A 3 mm stainless valve stem passes through an O-ring of 2.5 x 1.5 mm, which lies in a 5.3 mm pocket in an aluminium body. I need the piece that shuts this pocket and lets an owner change the ring. Datum is the pocket's mouth. Going back from there, the hole is 6.2 mm plain for 1.3 mm, then M7×0.75 up to 5.3 mm, then opens to a 7.5 mm throat. That throat is the only way in for part and tool, with the stem removed. A 4.5 mm air passage crosses the throat, centred 9 mm back. The stem slides up to 8.7 mm and drags the ring against this piece with a few newtons; air at up to 8 bar pushes the ring the other way. 50,000 a year.

Everything has to pass a 7.5 mm throat, which leaves no room for a hexagon outside the M7 thread. The piece is therefore a headless hollow screw with a driver slot, 0.8 mm wide and 1.2 mm deep, across its rear end.

It is turned from brass, which will not score the stainless stem. The bore is 3.2 mm, so the stem runs with 0.1 mm of room all round and the ring has no wide gap to creep into.

A plain nose of 6.1 mm, 1.6 mm long, passes the untapped part of the hole and seats on the ledge round the pocket. The pocket's length, not the fitter's hand, then sets the room for the ring. About 3.3 mm of thread engages, over four pitches, ample for a few newtons. At 6.5 mm long it keeps its slot in the open throat.

The model, in FreeCAD:

```python
"""Stem gland."""

import FreeCAD as App
import Part
from FreeCAD import Vector

STEM_THREAD = (7, 0.75)
GUIDE_D = 3.2


def core(thread):
    """Tap drill."""
    return round(thread[0] - thread[1], 1)


def step(d, start, end):
    """A plain length of a profile."""
    return [(d, start), (d, end)]


GLAND_NOSE, GLAND_LENGTH, GLAND_SLOT = 1.6, 6.5, (0.8, 1.2)
STEM_GLAND = [
    *step(core(STEM_THREAD) - 0.1, 0, GLAND_NOSE),
    *step(STEM_THREAD[0], GLAND_NOSE + 0.45, GLAND_LENGTH - 0.45),
    (core(STEM_THREAD) - 0.1, GLAND_LENGTH),
]


def turned(profile):
    """A solid of revolution about z."""
    points = [(0, profile[0][1]), *[(d / 2, z) for d, z in profile], (0, profile[-1][1])]
    wire = Part.makePolygon([Vector(x, 0, z) for x, z in points + points[:1]])
    return Part.Face(wire).revolve(Vector(0, 0, 0), Vector(0, 0, 1), 360)


def driver_slot(width, depth, face):
    return Part.makeBox(20, width, 2 * depth, Vector(-10, -width / 2, face - depth))


screw = (
    turned(STEM_GLAND)
    .cut(Part.makeCylinder(GUIDE_D / 2, GLAND_LENGTH))
    .cut(driver_slot(*GLAND_SLOT, GLAND_LENGTH))
)

result = screw
Part.show(result)
```
